Four battery canisters hang by their lids from a plate round the pole of an ocean buoy. This lower piece, 350 mm farther down, stops them swinging round the pole. Each canister is 250 mm across, weighs 22 kg and stands 245 mm from the pole's axis, at 0°, 90°, 180° and 270°; a recorder of 62 mm stands at 300 mm and 45°. All must come out sideways for service. The pole is 152.4 mm across, and the sleeve that this piece is welded under measures 171.5 mm outside and 158.8 mm inside. Five cables pass upward, four at 108 mm radius (55°, 145°, 235°, 325°) and one at 240 mm (45°); their plugs are 18 mm, and their split grips suit 25 mm holes. A guard leaves 420 mm of radius. Expect 0.55 kN sideways from a canister in a snatch. Permanently in sea water, six a year.

Sideways removal rules out closed holes, so the plate has five slots that open outward. Each is 4 mm wider than what stands in it, 2 mm a side, which lets a fouled canister slide and still holds it. With the rim at 335 mm radius, the slots' straight sides run about 53 mm past the canisters' middles and hold them against swinging round the pole. The prongs' tips are rounded to 8 mm.

It carries no weight, only side knocks, so 6.35 mm stainless is enough. One laser cut makes the whole outline, with nothing to bend.

The 158 mm middle hole clears the painted pole and leaves a ledge for the sleeve to be welded on. The cable holes are 25 mm: a plug passes, then the grip closes the hole round its lead.

CAD program (CadQuery, mm):

```python
"""Carrier guide."""

import math
import cadquery as cq

PLATE = {1.5: 1.52, 2: 2.28, 5: 4.76, 6: 6.35, 8: 7.94, 10: 9.53, 12: 12.7, 16: 15.88, 19: 19.05, 32: 31.75, 38: 38.1}
POLE_HOLE = 158
CABLE_HOLE = 25
CARRIER_R = 335
SLOT_PLAY, PRONG_R = 2, 8  # canisters and recorder slide out sideways once the guard is off
GUIDE_T = PLATE[6]
CAN_ANGLES, CAN_R = (0, 90, 180, 270), 245
CAN_D = 250
CTD_ANGLE = 45
CTD_R = 300
CTD_D = 62
RISER_ANGLES, RISER_R = (55, 145, 235, 325), 108  # the battery leads leave the pole under the carrier, and rise along its sleeve
CTD_RISER_R = 240


def polar(r, angle):
    return (r * math.cos(math.radians(angle)), r * math.sin(math.radians(angle)))


RISERS = [(RISER_R, a) for a in RISER_ANGLES] + [(CTD_RISER_R, CTD_ANGLE)]

plate = cq.Workplane("XY").circle(CARRIER_R).extrude(GUIDE_T)

for r, angle, d in [(CAN_R, a, CAN_D) for a in CAN_ANGLES] + [(CTD_R, CTD_ANGLE, CTD_D)]:
    width = d + 2 * SLOT_PLAY
    slot = (
        cq.Workplane("XY")
        .pushPoints([polar(r + CARRIER_R, angle)])
        .slot2D(2 * CARRIER_R + width, width, angle)
        .extrude(GUIDE_T)
    )
    plate = plate.cut(slot)

plate = (
    plate.edges("|Z")
    .filter(lambda e: abs(math.hypot(e.Center().x, e.Center().y) - CARRIER_R) < 0.01)
    .fillet(PRONG_R)
)

holes = (
    cq.Workplane("XY")
    .circle(POLE_HOLE / 2)
    .extrude(GUIDE_T)
    .union(
        cq.Workplane("XY")
        .pushPoints([polar(*riser) for riser in RISERS])
        .circle(CABLE_HOLE / 2)
        .extrude(GUIDE_T)
    )
)

result = plate.cut(holes)
```
